To read plates with 384 wells, an absorbance reader shifts its read head 2.25 mm to either side of the middle. A small stepper motor does this through the part described here, which sits on the motor's shaft and works in a slot of the head.

- Motor: shaft 5 mm, plain and round, ending 20 mm from the mounting flange; torque 0.06 N m.
- A post 10 mm thick stands on the flange, with the shaft passing through it.
- The head's slot is upright, 14.05 mm wide, in anodised aluminium. It begins 16.5 mm from the flange and is 8 mm deep. Its lower end is 10.25 mm below the shaft's axis; the top is open.
- The head runs on its own rail and moves only sideways.
- The part must be fixed and adjusted on the shaft with the head in place.
- No lubricant near the optics.
- 1,000 a year.

A round disc on an off-centre bore turns the motor's rotation into the sideways shift, and the upright slot lets its rise and fall go free. The throw is 2.25 mm, equal to the shift. At both ends of the shift the throw points along the rail, so a push on the head does not turn the motor.

I turn it from brass C360, which cuts cleanly and runs dry against the anodised slot. At mid-shift the motor can press with 0.06 / 0.00225 = 27 N.

The disc measures 14 mm, which leaves 0.05 mm of play in the slot. Beside the 5 mm bore, the thinnest wall is still 7 - 2.25 - 2.5 = 2.25 mm. With a length of 12 mm it starts 1 mm from the post, enters the slot by 6.5 mm and stays 1.5 mm off its floor.

An M3 set screw goes through the thick side, where it has over 6 mm of thread. It lies 4 mm from the motor end, in the gap between post and head, where a key can reach it.

The model, in FreeCAD:

```python
"""Eccentric.

The origin lies on the disc's axis, at the end toward the motor, 11 mm from the
mounting flange. z runs along the shaft, away from the motor; the shaft's axis
is at y = -2.25.
"""

import FreeCAD as App
import Part
from FreeCAD import Vector

SHAFT_D = 5
CAM_D = 14
CAM_L = 12
THROW = 2.25
CAM_SCREW = 4
FORE = Vector(0, -1, 0)
UP = Vector(0, 0, 1)
OVER = 1  # the screw hole starts this far outside the cam


cam = Part.makeCylinder(CAM_D / 2, CAM_L)
shaft = Part.makeCylinder(SHAFT_D / 2, CAM_L, Vector(0, -THROW, 0), UP)
screw = Part.makeCylinder(
    3 / 2, CAM_D / 2 + THROW + OVER, Vector(0, CAM_D / 2 + OVER, CAM_SCREW), FORE
)
cam = cam.cut(shaft).cut(screw)

result = cam
Part.show(result)
```
